At a robot's elbow, two ball studs screw into the aluminium arm from opposite sides. The arm is 32 mm thick there, made of two halves, with a 14 mm reamed hole straight through. Each stud has an M8 shank 12 mm long, the first 2.5 mm relieved, and a hexagon shoulder, 17 mm across flats, that must clamp on the arm's face. The rods push sideways with up to 940 N, 29 mm out from that face. Studs wear and get replaced in the field, so threads must survive it. Find what goes in the hole; 180 a year.

Threads cut straight into aluminium would wear each time a stud is changed, so a steel sleeve carries them. It is turned from 303 bar to 13.97 mm, a close sliding fit in the reamed hole, and so it also lines up the arm's two halves.

One M8 thread runs right through. Each stud engages 9.5 mm of it, and the two ends stay 8 mm apart. The wall outside the thread is 3 mm.

Length matters most. At 31.6 mm the sleeve stays 0.2 mm below each face of the arm, so the studs' shoulders clamp the aluminium and pull the halves together, instead of locking against the sleeve. The rod's 940 N tips a stud with 27 Nm, and only a shoulder that bears firmly on the arm can take that. Both ends have a 0.5 mm chamfer for entry.

The part in FreeCAD (millimetres):

```python
"""Elbow sleeve."""

import FreeCAD as App
import Part
from FreeCAD import Vector

LEAD = 0.5  # lead-in chamfer
ARM_HALF = 16
SLEEVE_D = 14
BORE_D = 8

SLEEVE_HALF = ARM_HALF - 0.2
SLEEVE_R = (SLEEVE_D - 0.03) / 2

# (radius, z) corners of the sleeve wall, chamfered at both ends
SLEEVE_PROFILE = [
    (BORE_D / 2, -SLEEVE_HALF),
    (SLEEVE_R - LEAD, -SLEEVE_HALF),
    (SLEEVE_R, -SLEEVE_HALF + LEAD),
    (SLEEVE_R, SLEEVE_HALF - LEAD),
    (SLEEVE_R - LEAD, SLEEVE_HALF),
    (BORE_D / 2, SLEEVE_HALF),
]


def turned(profile):
    """Revolves (radius, z) corners about z."""
    points = [Vector(r, 0, z) for r, z in profile]
    face = Part.Face(Part.makePolygon(points + points[:1]))
    return face.revolve(Vector(0, 0, 0), Vector(0, 0, 1), 360)


result = turned(SLEEVE_PROFILE)
Part.show(result)
```
